Design the leaf that closes half of a pool cleaner's water outlet: a jet of under 2 N pushes it open to 90°, suction shuts it, and nothing else drives it. From its hinge axis, the outlet's centre line is 20.4 mm away and the front face 3 mm forward; the opening is an ellipse 53.6 wide and 56 mm high about that centre, in a ring 1.8 mm thick with bevelled side flats 27.6 mm long, which lie beyond the hinge axis by 1.1 mm at the ring's back and 3 mm at its front, and the shut leaf rests on a seat level with the ring's back. The hinge turns in open pockets 2.3 to 2.6 mm wide with 2.55 mm of depth under the ring, long enough for a 36 mm pin; 200,000 are made a year, for chlorinated water, sand and sun.

With so little force to move it, the door must turn freely, wet and without grease. UV-stabilised acetal copolymer slides well and bears pool water, and injection moulding makes leaf, leg and pins in one piece.

The pin is 2.2 mm thick and 36 mm long. It has 0.35 mm of play in the pocket's depth, so grit can wash out from under it. Across the pocket the play is 0.4 mm at the wide end but only 0.1 mm at the narrow one, where a coarser grain can lodge and hold the door; try it in sandy water before the mould is cut. The leg is 27.2 mm long and leaves 4.4 mm of bare pin at each end to turn in the pockets.

The leaf is 1.8 mm thick, as the ring is, so it lies flush when shut. It stays 0.25 mm inside the opening at the front and is bevelled toward the back, which lets its edge swing out past the ring. It ends 0.15 mm short of the centre line, which leaves 0.3 mm between a pair. When open, the leaf's edge beside the hinge stands on the ring's front face, above and below the leg, and stops the door at 90°. The leg's sloping face then lies along the ring's bevel and touches only its front edge.

CAD program (build123d, mm):

```python
"""Door. About its hinge (y), z outward; it reaches toward -x. The leaf's edge is bevelled to swing clear of the bezel, the ring round the opening."""

from math import cos, radians, tan
from build123d import *

FACE_TILT = 17
FACE_R = 31.4
BEZEL_T = 1.8
OPENING_R = 26.8
DOOR_CREASE, DOOR_GAP, DOOR_SWING, DOOR_BACK = 17.4, 0.3, 90, (22.6, 27)
HINGE_W, LEG_V, DOOR_PIN_D, DOOR_PIN_V = -3, 13.6, 2.2, 18
TALL = 1 / cos(radians(FACE_TILT))  # the outlet is round, but its tilted front face cuts it in an ellipse
HINGE_U = DOOR_CREASE - HINGE_W * tan(radians(DOOR_SWING / 2))  # so that the open leaf stands on the bezel

crease, front, back = DOOR_CREASE - HINGE_U, -HINGE_W, -HINGE_W - BEZEL_T
heel, edge = crease - 1.4, DOOR_GAP / 2 - HINGE_U
with BuildPart() as door:
    for z, size in ((front, (OPENING_R - 0.25, OPENING_R * TALL - 0.25)), (back, DOOR_BACK)):
        with BuildSketch(Plane((-HINGE_U, 0, z))):
            Ellipse(*size)
    loft(ruled=True)
    with BuildSketch(Plane.XZ):
        Polygon((edge, back), (crease - 0.1, back), (crease, front), (edge, front), align=None)
    extrude(amount=FACE_R, both=True, mode=Mode.INTERSECT)
    with BuildSketch(Plane.XZ):  # the leg from the leaf to the pin
        Polygon((heel, back), (-0.25 * DOOR_PIN_D, -0.4 * DOOR_PIN_D), (0, 0), (-0.38 * DOOR_PIN_D, 0.25 * DOOR_PIN_D), (crease, front), (heel, front), align=None)
    extrude(amount=LEG_V, both=True)
    Cylinder(DOOR_PIN_D / 2, 2 * DOOR_PIN_V, rotation=(90, 0, 0))

result = door.part
```
